- Gives the thin lid of a battery bay an edge wide enough for its seal.
- Lid: flat steel, 2 mm thick, 157 mm wide and 119 mm high, with 1 mm radii at its two lower corners.
- Seal: a self-adhesive sponge strip, 6 × 6 mm, stuck round the lid's edge. It needs support over its full 6 mm width.
- The bay's mouth leaves 4.5 mm all round the lid, so the strip is squeezed by a quarter.
- A bow handle of 6 mm bar stands on the lid's outer face. Its feet are 96 mm apart, 23 mm above the lid's middle.
- Only the sponge's pressure loads it. People lift the lid by hand, so weight counts.
- Splashing water; 200 a year.

The lid offers 2 mm of edge and the strip needs 6, so the rim is 4 mm thick. A full 4 mm plate would do the same job at about 0.59 kg. A ring 8 mm wide weighs 0.13 kg and leaves the middle open for the handle's feet.

The alternative is a lid with folded flanges, but its corners would be open or rounded, and the strip would leak there. A ring laser-cut from S235 sheet has a continuous edge.

Its outline repeats the lid's, 157 × 119 mm with the same 1 mm lower corners, so the two edges lie flush and the adhesive crosses no step. Inside, the opening is 141 × 103 mm.

The ring is tumbled so that no burr cuts the sponge, then welded to the lid's outer face. Zinc plating comes after the welding. It doesn't reach between ring and lid, and pickling acid that crept in there would seep out under the strip. So both seams are welded shut all round before plating: a fillet in the opening, and a TIG run along the outer edge, ground flush for the adhesive.

CAD program (CadQuery, mm):

```python
"""Lid rim. Widens the lid's edge, so that the seal is bonded over its whole width.

Drawn lying down: Y is up on the fitted lid, and the origin is the middle of the lid's outer face.
"""

import cadquery as cq

DECK_Z = 259
BAY_Y = 87
BAY_Z = 127
BAY_T = 4
CLAMP_T = 2
LID_SEAL, LID_RIM_W = 6, 8
LID_Z = (BAY_Z + BAY_T + DECK_Z) / 2
LID_GAP = 0.75 * LID_SEAL


def bay_mouth(inset):
    return (
        cq.Workplane("XY")
        .rect(2 * (BAY_Y - BAY_T - inset), 2 * (DECK_Z - LID_Z - inset))
        .extrude(LID_SEAL - CLAMP_T)
        .edges("|Z and <Y")
        .fillet(max(BAY_T - inset, 1))
    )


result = bay_mouth(LID_GAP).cut(bay_mouth(LID_GAP + LID_RIM_W))
```
